- Datum: middle of a toy drone camera's tilt axis; x across, y aft, z up.
- Job: close the front of the tilting housing, hold the camera module, and look like a three-lens camera with one lens above two.
- Housing: two halves that close from above and below. Their front edge, at y -11.5, is 30.8 mm wide outside and reaches from z -17 to 15.5, with rounded corners and a wall about 1.1 mm thick. Inside each half, at mid-width, is a slot 8.2 mm wide from y -10.1 to -8.9, ending at z 14.95 and -16.45. The wall behind each slot is 10.4 mm wide and reaches in to z 13.45 and -14.95.
- Module: body 8.5 x 8.5 x 3.4 mm, lens 6 mm across and 2 mm long, on an axis at z 4.7. Its view must be clear and its lens safe when the nose hits a wall.
- Load: 20 N straight back on the front.
- Dry use; 200,000 a year.

The module needs an exact seat and the lens some protection, while the other two lenses are only shapes. One black ABS injection moulding does all of it.

The face is a shallow cup with 1.05 mm walls, reaching from y -9 to -16.2. A tab 8 mm wide and 1 mm thick at top and bottom drops into the housing's slots as the halves close, so no screw shows. The tabs and the rim beside them pass the 20 N back into both halves.

The module is glued into an 8.6 mm square pocket, seated at y -13, with its lens in a 6.3 mm hole. The lens ends at y -15, 1.2 mm behind the front, so a wall meets the plastic first. A window 13.5 x 12.5 mm, sunk 1 mm with flared sides, keeps the view open.

The false lenses are stepped recesses 1.8 mm deep at x ±6.4, z -8.3. The wall behind them is 1.05 mm. With a flat back it would be 1.75 mm under their raised middles and sink there, so each back is dished to match its front, 5 mm across and 0.7 mm deep in the middle.

A solid seat for the module would be thicker still: 2.2 mm round the lens, twice the wall, so it would sink in plain sight. The pocket's floor is therefore cored from behind over its full 8.6 mm square, 1.15 mm deep, which leaves 1.05 mm round the lens. The pocket's walls are 0.6 mm thick, because walls of 1.05 mm would sink the window's floor too. Four ribs 0.6 mm thick and 1.15 mm high, one from the middle of each wall to the lens hole, keep the module's seat at y -13.

The model, in build123d:

```python
"""Camera face. The barrel is the tilting housing that it closes."""

import math
from build123d import *

SIDES = (1, -1)
WALL = 1.05
BARREL_ROWS = [(-11.5, 15.4, 15.5, 17.0, 8.5), (-8, 16.2, 16.8, 17.8, 9), (-2, 16.5, 17.7, 17.9, 9.5), (4, 16.5, 17.2, 17.2, 9.5),
               (9, 16.0, 15.0, 15.0, 9), (13, 14.6, 11.4, 11.4, 7.5), (15, 12.8, 8.4, 8.4, 6)]
BARREL_LEAN = {1: 1.6, -1: 0.3}
FACE_ROWS = [(-9, 1.25), (-12, 1.3), (-14.6, 1.45), (-15.7, 2.1), (-16.2, 3.5)]  # y, inset from the barrel's mouth
FACE_Y, FACE_TAB_HALF, FACE_TAB_T, FACE_TAB_H = FACE_ROWS[-1][0], 4, 1.0, 0.6
LENS_Z, WINDOW, WINDOW_DEPTH, DUMMY_AT, DUMMY_D, DUMMY_DEPTH = 4.7, (13.5, 12.5, 4), 1.0, (6.4, -8.3), 8.6, 1.8
MODULE_W = 8.5
POCKET_T = 0.6  # the module's pocket: its walls and the ribs of its seat, thin so that the window's floor doesn't sink
LENS_D = 6


def outline(points, inset=0.0):
    """A closed wire through corners (x, y[, radius]), anticlockwise, moved inward by inset."""
    corners = []
    for before, here, after in zip(points[-1:] + points[:-1], points, points[1:] + points[:1]):
        at = Vector(*here[:2])
        into, out = (at - Vector(*before[:2])).normalized(), (Vector(*after[:2]) - at).normalized()
        turn = math.atan2(into.cross(out).Z, into.dot(out))
        mitre = Vector(-into.Y - out.Y, into.X + out.X) / (1 + into.dot(out))
        at += mitre * inset
        radius = max(here[2] - math.copysign(1, turn) * inset, 0.2) if len(here) > 2 and here[2] else 0
        reach, bulge = radius * math.tan(abs(turn) / 2), math.copysign(radius / math.cos(turn / 2) - radius, turn)
        corners.append((at - into * reach, at + mitre.normalized() * bulge, at + out * reach, radius))
    edges = []
    for (start, middle, end, radius), following in zip(corners, corners[1:] + corners[:1]):
        if radius:
            edges.append(Edge.make_three_point_arc(start, middle, end))
        edges.append(Edge.make_line(end, following[0]))
    return Wire(edges)


def both_sides(half):
    """The corners on the +x side and their mirror images."""
    return half + [(-corner[0], *corner[1:]) for corner in half[::-1] if corner[0]]


def rect(x0, x1, y0, y1, radius=0):
    (x0, x1), (y0, y1) = sorted((x0, x1)), sorted((y0, y1))
    return [(x0, y0, radius), (x1, y0, radius), (x1, y1, radius), (x0, y1, radius)]


def around(at, length, width, radius=0):
    return rect(at[0] - length / 2, at[0] + length / 2, at[1] - width / 2, at[1] + width / 2, radius)


def slope(angle):
    return math.tan(math.radians(angle))


def across_y(y, lean=0, about_z=0):
    """Sketch plane with x and z as its axes, facing the nose; lean tips its top forward."""
    return Plane(Pos(0, y, about_z) * Rot(90 + lean, 0, 0) * Pos(0, -about_z, 0))


def prism(points, start, end, draft=0.0, plane=Plane.XY, inset=0.0):
    """The outline drawn from start to end along the plane's normal, narrowing by draft."""
    first = plane.offset(start) * outline(points, inset)
    if not draft:
        return Solid.extrude(Face(first), plane.z_dir * (end - start))
    return Solid.make_loft([first, plane.offset(end) * outline(points, inset + abs(end - start) * slope(draft))], ruled=True)


def post(d, start, end, at=(0, 0), draft=0.0, plane=Plane.XY):
    """A round post or hole, d across at start, narrowing by draft towards end."""
    base = Plane(plane.from_local_coords((*at, start)), x_dir=plane.x_dir, z_dir=plane.z_dir * math.copysign(1, end - start))
    length = abs(end - start)
    return Solid.make_cone(d / 2, d / 2 - length * slope(draft), length, base) if draft else Solid.make_cylinder(d / 2, length, base)


def turned(profile, at=(0, 0), plane=Plane.XY):
    """The profile (radius, height) revolved about the plane's normal."""
    return plane.location * Pos(*at) * Solid.revolve(Face(Plane.XZ * outline(profile)), 360, Axis.Z)


ALONG_Y = Plane.XZ


def barrel_corners(row, half):
    """The two corners, on the +x side, of the upper (1) or lower (-1) half of a barrel section."""
    _, width, top, bottom, radius = row
    return [(width, 0), (width - BARREL_LEAN[half], top if half > 0 else -bottom, radius)]


def mouth():
    """Corners of the barrel's front edge."""
    lower, upper = barrel_corners(BARREL_ROWS[0], -1), barrel_corners(BARREL_ROWS[0], 1)
    return both_sides([lower[1], (*upper[0], 20), upper[1]])


def face_skin(inset=0.0):
    rows = [(y + inset * (1, 0, 0.3, 0.8, 1)[k], edge + inset * (1, 1, 0.95, 0.6, 0.2)[k]) for k, (y, edge) in enumerate(FACE_ROWS)]
    return Solid.make_loft([across_y(y) * outline(mouth(), edge) for y, edge in rows], ruled=True)


def face_edge_z(half):
    return barrel_corners(BARREL_ROWS[0], half)[1][1] - half * FACE_ROWS[0][1]


def lens_seat_y():
    return FACE_Y + WINDOW_DEPTH + 2.2


front, back, lens = -FACE_Y, -FACE_ROWS[0][0], (0, LENS_Z)
dummies = [(side * DUMMY_AT[0], DUMMY_AT[1]) for side in SIDES]
with BuildPart() as room:
    add(face_skin(WALL))
    add(prism(around(lens, WINDOW[0] + 2 * WALL, WINDOW[1] + 2 * WALL, WINDOW[2] + WALL), front - WINDOW_DEPTH - WALL, front + 1, plane=ALONG_Y), mode=Mode.SUBTRACT)
    add(prism(around(lens, MODULE_W + 2 * POCKET_T + 0.1, MODULE_W + 2 * POCKET_T + 0.1, POCKET_T), -lens_seat_y() - 1.5, front, plane=ALONG_Y), mode=Mode.SUBTRACT)
    add([post(DUMMY_D + 1, front - DUMMY_DEPTH - WALL, front + 1, at, -15, ALONG_Y) for at in dummies], mode=Mode.SUBTRACT)
with BuildPart() as face:
    add(face_skin())
    add(room.part, mode=Mode.SUBTRACT)
    for half in SIDES:
        edge = face_edge_z(half)
        add(prism(rect(-FACE_TAB_HALF, FACE_TAB_HALF, edge - half * 0.5, edge + half * FACE_TAB_H), back, back + FACE_TAB_T, plane=ALONG_Y))
    add(prism(around(lens, *WINDOW), front - WINDOW_DEPTH, front + 1, -15, ALONG_Y, inset=0.3), mode=Mode.SUBTRACT)
    add(prism(around(lens, MODULE_W + 0.1, MODULE_W + 0.1), front - WINDOW_DEPTH - WALL, 0, plane=ALONG_Y), mode=Mode.SUBTRACT)
    ribs = [(MODULE_W + POCKET_T, POCKET_T), (POCKET_T, MODULE_W + POCKET_T)]  # they seat the module; the lens hole parts them
    add([prism(around(lens, *rib), -lens_seat_y(), front - WINDOW_DEPTH - WALL / 2, plane=ALONG_Y) for rib in ribs])
    add(post(LENS_D + 0.3, 0, front + 1, lens, plane=ALONG_Y), mode=Mode.SUBTRACT)
    r, floor = DUMMY_D / 2, front - DUMMY_DEPTH
    add([turned([(0, floor + 0.7), (1.4, floor + 0.5), (2.5, floor), (r - 0.7, floor), (r + 0.4, front + 1), (0, front + 1)], at, ALONG_Y) for at in dummies], mode=Mode.SUBTRACT)
    low = floor - WALL  # the backs are dished under the raised middles, to keep the wall even
    add([turned([(0, low - 0.1), (2.5, low - 0.1), (2.5, low), (1.4, low + 0.5), (0, low + 0.7)], at, ALONG_Y) for at in dummies], mode=Mode.SUBTRACT)

result = face.part
```
